Job: absorb the rear share of a belly landing. The aircraft sinks at 4 m/s and is to stop at 45 g; this pad's share is 550 N.

Measured with x forward from the wing's leading edge and z up from the ground, the pad sits under a nylon plate that spans x = -250 to -158 and 38 mm to each side of the centre. The plate's underside is 27.6 above the ground at the centre and rises 3 degrees to each side. Two screws in it, flush, at x = -165 and 24 mm off centre, are reached by taking the pad off.

A camera bay opens ahead of x = -152; in flight the camera hangs out of it, with its level line of sight at z = -14.5. Cooling air leaves by holes behind x = -262, and they must stay free. The aircraft also stands on this pad, level with another one further forward. Wet grass, stones and some sliding are normal. We build 200 aircraft a year.

Stopping from 4 m/s at a steady 45 g takes 4² / (2 × 45 × 9.81) = 18 mm, about two thirds of the 27.6 mm under the plate. Moulded foam gives that stroke at little mass and springs back, but its force climbs as it crushes. A foam block's peak, in g, is at best about 2.5 times the height of fall over its thickness. 4 m/s is a fall of 815 mm, so a pad that fills only those 27.6 mm peaks at 2.5 × 815 / 27.6 = 74 g or more and misses the 45 g. This one is 60 mm thick at the centre, which allows a factor of 45 × 60 / 815 = 3.3 in place of 2.5; a drop test of the chosen foam has to confirm it.

The sole lies at z = -32.4, and the aircraft stands that much higher. The pad further forward has to reach down as far, or the aircraft stands nose-down; that is asked of its designer. Both pads then lie across the camera's level view ahead and astern. To look under them, the camera has to hang 32 mm lower. It swings up into its bay with only about 8 mm to spare, so the bay would have to be about 30 mm longer too, and the battery ahead of it would have to move. This is open: the lead engineer has to choose between the longer bay and the lost view before either pad is made.

The pad tapers from about 92 × 76 mm at the plate to 86 × 70 mm at the sole, before its edge is rounded, just enough to leave the mould. A tall, narrow block folds sideways before it crushes; packaging practice asks for an area of at least (1.33 × 60)² = 6400 mm². Halfway up, the pad has about 89 × 73 = 6500 mm², where 550 N is 0.085 MPa; the foam's grade has to be chosen for that. The pad also puts 73 × 60 mm = 44 cm² across the airstream, so the flight time has to be checked with both pads.

Corners have 8 mm radii and the sole's edge 3 mm, so that it slides over grass without catching. The top follows the plate's 3 degree vee, for full contact with peelable tape. A harder landing, at 6 m/s, is a fall of 1835 mm. It would need 41 mm even at a steady 45 g, and this pad would peak at 2.5 × 1835 / 60 = 76 g or more.

The model, in CadQuery:

```python
"""Rear pad."""

import math
import cadquery as cq

DRAFT = 3  # degrees by which the plate's underside rises to each side
BELLY = 30
SKID_T = 2.4
REAR_PAD = (-250, -158, -247, -161)  # x from and to, at the top and at the sole
PAD_HALF, SOLE_HALF = 38, 35  # wide enough not to fold sideways
PAD_T = 60  # at the centre; foam needs this much to stop 4 m/s at 45 g


def tan(degrees):
    return math.tan(math.radians(degrees))


def rectangle(x0, x1, half, z, radius):
    """Rounded rectangle between two limits in x, at height z."""
    sketch = cq.Sketch().rect(x1 - x0, 2 * half).vertices().fillet(radius).reset()
    return sketch.moved(cq.Location(cq.Vector((x0 + x1) / 2, 0, z)))


def pad_parting(top):
    """All that lies above a pad's top, which follows the belly's vee."""
    vee = [(y, top + abs(y) * tan(DRAFT)) for y in (-60, 0, 60)]
    return (
        cq.Workplane("YZ", origin=(-300, 0, 0))
        .polyline([*vee, (60, top + 50), (-60, top + 50)])
        .close()
        .extrude(450)
    )


limits = REAR_PAD
top = BELLY - SKID_T

cushion = (
    cq.Workplane("XY")
    .placeSketch(
        rectangle(*limits[2:], SOLE_HALF, top - PAD_T, 8),
        rectangle(*limits[:2], PAD_HALF, top + 2.5, 8),
    )
    .loft(ruled=True)
    .faces("<Z")
    .edges()
    .fillet(3)
    .cut(pad_parting(top))
)

result = cushion
```
